The warrior robot's eyes should glow red. One lamp sits behind the face on its middle line; take that point as datum, seen from the front.

The face is a domed shell, 38 mm wide, 44 mm high and 18 mm deep, with a 1.8 mm wall. Round each eye its surface is raised by another 0.8 mm. Each eye opening has four corners, at these distances from the middle line and below the datum: 3.2 and 5.5; 7 and 8.5; 12 and 5.5; 12 and 1 mm. The openings widen outward by 3°. A 3 mm hole, 9.2 mm above the datum, lights another part and must stay clear.

Whatever fills the eyes goes in from behind, before the head is closed, and must not be pushed in or pulled out by a child. The look matters: clear, even colour and no visible joint. We make 50,000 robots a year, with one of these in each.

Two loose eyes would be small parts to place and cement one by one. I join them with a strap behind the face, so there is one piece to fit and the strap stops it from being pulled out through the openings.

The strap follows the inside of the dome, 0.04 mm away for cement. It is about 25 mm wide, 9.5 mm high and 1.6 mm thick. Its top edge lies level with the lamp, well below the 3 mm hole.

Each eye stands forward through its opening and ends 0.3 mm above the dome, so it lies 0.5 mm below the raised rim and is sheltered from scratches. Its sides narrow outward by 3°, so it enters easily from behind. The openings must narrow with them: if they widen outward by 3°, even an eye drafted only 1° leaves a gap at the front, from 0.3 mm at its outer edge to 0.5 mm beside the nose, and the joint is visible. So I ask the face's designer to let the openings narrow outward by 3°, formed by the core of the mould, with the brief's corners true 16 mm in front of the face's back edge. The eyes are drawn to suit, 0.05 mm smaller all round; at reading distance one can make out about 0.1 mm. They don't go into openings that widen, so the face must be changed before either tool is cut. An eye 0.05 mm too large for its opening would stand back by 1 mm (0.05 / tan 3°), so the visor's tool is finished to fit the first faces.

The part is injection moulded in red polycarbonate, which is clear and tough. The tool is polished, because every mark would show with the lamp on.

CAD program (build123d, mm):

```python
"""Visor, seen from the front: the lamp, the brief's datum, lies at x = 0, y = 315; z counts forward from the back edge of the face."""

import math
from functools import cache
from build123d import *

WALL = 1.8
DRAFT = 1.5
CEMENT = 0.04
FACE = [(0, 293.4), (9, 294.5), (16, 300), (19, 311), (18.5, 323), (12, 333.5), (0, 337)]
EYE = [(3.2, 309.5), (7, 306.5), (12, 309.5), (12, 314)]
EYE_DRAFT, EYE_LEVEL, EYE_GAP = 3, 16, 0.05  # the face's openings must be changed to narrow outward too, and to be true to EYE at this level


def both_sides(half):
    """A symmetric outline from its right half, which starts and ends on the middle line."""
    ends = [p for p, q in ((half[0], half[1]), (half[-1], half[-2])) if p[1] == q[1]]
    return [p for p in half if p not in ends] + [(-p[0], *p[1:]) for p in half[-2:0:-1]]


def rect(u0, u1, v0, v1, radius=0):
    return [(u0, v0, radius), (u1, v0, radius), (u1, v1, radius), (u0, v1, radius)]


def anticlockwise(outline):
    area = sum(a[0] * b[1] - b[0] * a[1] for a, b in zip(outline, outline[1:] + outline[:1]))
    return outline if area > 0 else outline[::-1]


def ring(outline, inset, height):
    """The lines and arcs of an outline, moved inward, at a height."""
    outline, turns = anticlockwise(outline), []
    for k, corner in enumerate(outline):
        a, b, c = (Vector(*p[:2], height) for p in (outline[k - 1], corner, outline[(k + 1) % len(outline)]))
        come, go = (b - a).normalized(), (c - b).normalized()
        bend = math.atan2(come.cross(go).Z, come.dot(go))
        b += Vector(0, 0, 1).cross(come + go) * (inset / (1 + come.dot(go)))
        radius = max(corner[2] - math.copysign(1, bend) * inset, 0.3) if corner[2:] and corner[2] else 0
        reach = radius * math.tan(abs(bend) / 2)
        turns.append([b - come * reach, b + (go - come).normalized() * radius * (1 / math.cos(bend / 2) - 1), b + go * reach] if radius else [b])
    edges = []
    for turn, following in zip(turns, turns[1:] + turns[:1]):
        if turn[1:]:
            edges.append(Edge.make_three_point_arc(*turn))
        edges.append(Edge.make_line(turn[-1], following[0]))
    return edges


def flank(height, inside, bevel, base, draft):
    """(inset, height) up a drafted wall with its bevel (rise, run), for the surface that lies so far inside."""
    lines = [(-base * math.tan(math.radians(draft)), math.tan(math.radians(draft)))]
    if bevel:
        knee, lean = height - bevel[0], bevel[1] / bevel[0]
        lines.append((lines[0][0] + (lines[0][1] - lean) * knee, lean))
    lines = [(start + inside * math.hypot(1, lean), lean) for start, lean in lines]
    knees = [(a[0] - b[0]) / (b[1] - a[1]) for a, b in zip(lines, lines[1:])]
    levels = [base, *(w for w in knees if base + 0.1 < w < height - inside - 0.1), height - inside]
    return [(max(start + lean * w for start, lean in lines), w) for w in levels]


def sloped(solid, facets, inside):
    """Cuts facets: each a plane through three points, or a ramp between two."""
    for facet in facets:
        a, b, *c = map(Vector, facet)
        normal = (b - a).cross(c[0] - a if c else Vector(0, 0, 1).cross(b - a)).normalized()
        normal *= math.copysign(1, normal.Z)
        solid -= Solid.make_box(900, 900, 400).moved(Plane(a - normal * inside, z_dir=normal).location * Pos(-450, -450))
    return solid


def pad(outline, height, inside=0, bevel=None, facets=(), base=0, draft=DRAFT):
    """An outline extruded with draft, bevelled and faceted."""
    rings = [ring(outline, *level) for level in flank(height, inside, bevel, base, draft)]
    faces = [Face(Wire(rings[0])), Face(Wire(rings[-1]))]
    for lower, upper in zip(rings, rings[1:]):
        for a, b in zip(lower, upper):
            straight = a.geom_type == GeomType.LINE
            faces.append(Face(Wire.make_polygon([a @ 0, a @ 1, b @ 1, b @ 0])) if straight else Face.make_surface_from_curves(a, b))
    return sloped(Solid(Shell(faces)).fix(), facets, inside)


def dome(outline, height, crown, inside=0, centre=None):
    """A cushion over a smooth outline, with a flat crown of that share of its size."""
    points = [Vector(*p) for p in anticlockwise(outline)]
    middle = Vector(*centre) if centre else sum(points, Vector()) / len(points)
    rim = [p + Vector(0, 0, 1).cross(points[(k + 1) % len(points)] - points[k - 1]).normalized() * inside for k, p in enumerate(points)]
    first, last, sections = math.radians(10), math.radians(82), []
    for k in range(10):
        angle = first + (last - first) * k / 9
        rise = (math.sin(angle) - math.sin(first)) / (math.sin(last) - math.sin(first))
        size = crown + (1 - crown) * (math.cos(angle) - math.cos(last)) / (math.cos(first) - math.cos(last))
        sections.append(Wire([Edge.make_spline([middle + (p - middle) * size + Vector(0, 0, (height - inside) * rise) for p in rim], periodic=True)]))
    return Solid.make_loft(sections)


def fused(first, *others):
    return first.fuse(*others) if others else first


@cache
def face_dome(t):
    return dome(both_sides(FACE), 18, 0.4, t, (0, 312))


@cache
def make_visor():
    """Both eyes, on a strap behind the face."""
    inset = EYE_GAP - (EYE_LEVEL - 8) * math.tan(math.radians(EYE_DRAFT))  # where the eyes start, at z = 8
    with BuildPart() as p:
        add((pad(rect(-12.7, 12.7, 305.4, 315.1, 1), 30, base=3, draft=1) & face_dome(WALL + CEMENT)) - face_dome(WALL + 1.6))
        add((fused(*(pad([(s * u, v) for u, v in EYE], 22, inset, base=8, draft=EYE_DRAFT) for s in (-1, 1))) & face_dome(-0.3)) - face_dome(WALL + 0.7))
    return p.part


result = make_visor()
```
